In the volume counter of a hand pipette, this wheel shows the tens: ten positions round its rim, each with a mark and a figure foiled on later, read through a window. It turns on a fixed nylon post, 9 mm across and 5.2 mm high, with another wheel resting on the post's end, inside a bay 14 mm wide. A nylon pinion on an axis 8.4 mm away, 126° anticlockwise from the window seen from above, drives it by 36° for each quarter turn and rests with one tooth pointing at the post; the pinion has eight teeth of module 0.6 and 25° pressure angle, with a tip radius of 2.9 mm and a root radius of 1.74 mm, which start 4.15 mm above the post's foot, and below them a plain hub 3.1 mm across. The load is only the wheel's own friction, and 50,000 wheels are needed per year.

A quarter turn of the eight-tooth pinion passes two teeth, and two teeth must make 36°, so the wheel has 20. Acetal runs dry on the nylon post and pinion, and moulding forms teeth and marks in one shot.

- **Two levels:** the pinion's teeth reach over the drum, so the drum ends at 4 mm and the 1.05 mm tooth ring stands on top of it.
- **Drum:** 13.4 mm across. That leaves 8.4 − 6.7 − 1.55 = 0.15 mm to the pinion's hub and 0.3 mm to the bay.
- **Height:** 5.05 mm in all, 0.15 mm less than the post, so the wheel above doesn't rest on it.
- **Teeth:** the tip radius of 6.5 mm clears the pinion's root by 0.16 mm.
- **Bore:** 9.12 mm, for 0.06 mm of play all round.
- **Marks:** ten grooves, 0.2 mm deep, take the lowest 1 mm of the drum and leave 3 mm for the figures.

The mould parts between drum and teeth.

CAD program (FreeCAD, mm):

```python
"""Tens wheel. The window is toward -Y, and the pinion at PINION_ANGLE from +X."""

import FreeCAD as App
import Part
from FreeCAD import Vector
from math import acos, cos, pi, radians, sin, tan

MODULE = 0.6
WHEEL_TEETH = 20
PRESSURE = 25
BACKLASH = 0.12
WHEEL_TIP = 6.45
DRUM_R = 6.7
POST_D = 9
PINION_ANGLE = 36
DRUM_H = 4
TICK = 1
LAYER = 1.05
Z_AXIS = Vector(0, 0, 1)


def tooth(teeth, tip):
    """One stub involute tooth on the x axis, drawn in to its wheel's hub."""
    pitch = MODULE * teeth / 2
    base, root = pitch * cos(radians(PRESSURE)), pitch - 1.1 * MODULE
    involute = lambda r: tan(a := acos(min(base / r, 1))) - a
    angle = lambda r: pi / (2 * teeth) - BACKLASH / (4 * pitch) + involute(pitch) - involute(r)
    low, high = [[Vector(r * cos(angle(r)), s * r * sin(angle(r)), 0) for r in (root - 0.2, base, (base + tip) / 2, tip)] for s in (-1, 1)]
    return Part.Face(Part.Wire([
        Part.makeLine(low[0], low[1]),
        Part.Arc(low[1], low[2], low[3]).toShape(),
        Part.makeLine(low[3], high[3]),
        Part.Arc(high[3], high[2], high[1]).toShape(),
        Part.makeLine(high[1], high[0]),
        Part.makeLine(high[0], low[0]),
    ]))


def root_radius(teeth):
    return MODULE * (teeth / 2 - 1.1)


def ticks(z, count, length):
    """Engraved marks on a drum's lower edge, clear of the figures."""
    mark = Part.makeCylinder(0.3, length, Vector(0, -DRUM_R - 0.1, z))
    return [mark.rotated(Vector(), Z_AXIS, 360 * i / count) for i in range(count)]


drum = Part.makeCylinder(DRUM_R, DRUM_H).cut(ticks(0, 10, TICK))

wheel_tooth = tooth(WHEEL_TEETH, WHEEL_TIP + 0.05).extrude(Vector(0, 0, LAYER))
teeth = [wheel_tooth.rotated(Vector(), Z_AXIS, 360 * i / WHEEL_TEETH) for i in range(WHEEL_TEETH)]
gear = Part.makeCylinder(root_radius(WHEEL_TEETH), LAYER).multiFuse(teeth).removeSplitter()
gear.rotate(Vector(), Z_AXIS, PINION_ANGLE + 180 / WHEEL_TEETH)
gear.translate(Vector(0, 0, DRUM_H))

wheel = drum.fuse(gear).removeSplitter()
wheel = wheel.cut(Part.makeCylinder(POST_D / 2 + 0.06, DRUM_H + LAYER + 2, Vector(0, 0, -1)))

result = wheel.removeSplitter()
Part.show(result)
```
